- First reduction of a small gearmotor in a robot arm. It must stop the load from turning the motor backwards.
- Datum: the front of the motor's can. The plain steel shaft is 2 mm across and ends 9 mm out; the motor's bearing boss takes the first 1.6 mm.
- It drives a nylon wheel with 20 straight spur teeth, module 0.5, 20°, 1.7 mm wide. The wheel's axis passes 8 mm from the shaft's, square to it, 9.5 mm from the can. Ratio 20:1.
- Torque is about 1.3 mN m at most, the thrust about 2 N, either way.
- Speed is up to 8,300 rpm unloaded, greased with a friction of about 0.12.
- It may not slip or creep on the shaft.
- Five per arm: 100,000 a year.

A ratio of 20:1 on a 20-tooth wheel means a single start. The centres leave 8 - 5 = 3 mm for the worm's pitch radius. The lead angle is then 0.5/6, or 4.8°, well under the friction angle of about 7.3°, so the wheel can't drive it.

Acetal runs quietly on nylon and moulds accurately. The mould splits along the axis, and a pin forms the bore.

The shaft is plain, so the worm is pressed on. The 1.94 mm bore gives 0.06 mm of interference, and its tolerance of ±0.032 mm keeps at least 0.028 mm on a shaft of exactly 2 mm. The bores have to be gauged.

It starts 3 mm from the can, clear of the bearing boss, and is 9 mm long, so it covers 6 mm of shaft, grips 5.5 mm of that between the lead-ins of bore and shaft, and reaches past the mesh on both sides.

Straight wheel teeth lie askew in the thread by 1.7 × tan 4.8° = 0.14 mm. The groove is cut slightly wide to take this. Both ends are chamfered.

The model, in CadQuery:

```python
"""Worm. z = 0 is its end toward the motor, 3 mm from the front of the can; z runs outward along the shaft."""

import math
import cadquery as cq

WORM_D = 6
WORM_BORE = 1.94
WORM_L = 9
WORM_CHAMFER = 0.8
FINE = 0.5


def tan(degrees):
    return math.tan(math.radians(degrees))


WORM_LEAD = math.pi * FINE


def turned(profile):
    """A profile of (radius, z) revolved about z."""
    return cq.Workplane("XZ").polyline(profile).close().revolve(360, (0, 0, 0), (0, 1, 0))


def bore(d, z0, z1, lead):
    """A seat, d across, with a lead-in at its mouth z0."""
    return turned([(0, z0), (d / 2 + lead, z0), (d / 2, z0 + math.copysign(lead, z1 - z0)), (d / 2, z1), (0, z1)])


root, tip, gap = WORM_D / 2 - 1.25 * FINE, WORM_D / 2 + FINE, WORM_LEAD / 4 + 0.05
half = lambda r: gap + (r - WORM_D / 2) * tan(20)
helix = cq.Workplane(obj=cq.Wire.makeHelix(WORM_LEAD, WORM_LEAD, WORM_D / 2))
groove = (
    cq.Workplane("XZ")
    .polyline([(root, -half(root)), (tip + 0.1, -half(tip + 0.1)), (tip + 0.1, half(tip + 0.1)), (root, half(root))])
    .close()
    .sweep(helix, isFrenet=True, clean=False)
)

worm = turned(
    [(0, 0), (root + 0.2, 0), (tip, WORM_CHAMFER), (tip, WORM_L - WORM_CHAMFER), (root + 0.2, WORM_L), (0, WORM_L)]
).rotate((0, 0, 0), (0, 0, 1), 45)
for turn in range(-1, math.ceil(WORM_L / WORM_LEAD) + 1):
    worm = worm.cut(groove.translate((0, 0, turn * WORM_LEAD)), clean=False)
worm = worm.cut(bore(WORM_BORE, 0, WORM_L, lead=0.3), clean=False)

result = worm
```
